Please design a cover that keeps a caster socket from being pushed up out of a robot's floor. Datum: the socket's axis on the floor's upper face, x forward, y left.

The socket is 30 mm across and passes up through the cover. Its collar, 35 mm across, lies flush in a recess of the floor, 35.4 mm wide. Four M3 holes in the floor wait at x −22 and 14 mm, y ±16 mm, and their washers are 7 mm across.

The largest load comes when someone presses the ball into the socket from below: about 25 N upward on the collar. In use it is 1.8 N.

Neighbours leave room from x −30 to 20.2 mm and y ±29 mm. Indoors, dry; one a year.

The job is a flat washer with four fixings, so I rout it from 2 mm ABS sheet, holes and outline with one 2 mm cutter. It must not go on a laser: ABS melts and burns there, and its fumes contain hydrogen cyanide. No bend or second operation is needed.

The 30.4 mm hole clears the socket by 0.2 mm a side and laps the collar by 2.3 mm all round. Of the 25 N push the two front screws, which are nearer, take 25 x 22/36 = 15 N, or about 8 N each.

The outline is 48 x 44 mm with 2 mm corners. Its centre lies 4 mm behind the socket's axis, midway between the screw rows. Every 3.4 mm hole then has its centre 6 mm from the edges, and a 7 mm washer sits fully on the sheet with 2.5 mm to spare. The front edge stops at x 20, just 0.2 mm short of the neighbour, so the plate has to be cut and placed with care.

The model, in OpenSCAD:

```openscad
// Tail plate. Holds the socket's collar down; z is the socket's axis.

$fn = 96;

SIDES = [-1, 1]; // right, left
SCREW_HOLE = 3.4;
TAIL_X = -118; // on the centre line
SOCKET_D = 30;
SOCKET_PLAY = 0.4;
TAIL_PLATE_L = 48;
TAIL_PLATE_W = 44;
TAIL_PLATE_T = 2;
TAIL_PLATE_X = -122;
TAIL_PLATE_R = 2;
TAIL_SCREWS = [for (x = [-140, -104], side = SIDES) [x, side * 16]];

module rounded_rectangle(l, w, r) {
    offset(r = r)
        square([l - 2 * r, w - 2 * r], center = true);
}

linear_extrude(height = TAIL_PLATE_T)
    difference() {
        translate([TAIL_PLATE_X - TAIL_X, 0])
            rounded_rectangle(TAIL_PLATE_L, TAIL_PLATE_W, TAIL_PLATE_R);
        circle(d = SOCKET_D + SOCKET_PLAY);
        for (p = TAIL_SCREWS)
            translate([p[0] - TAIL_X, p[1]])
                circle(d = SCREW_HOLE);
    }
```
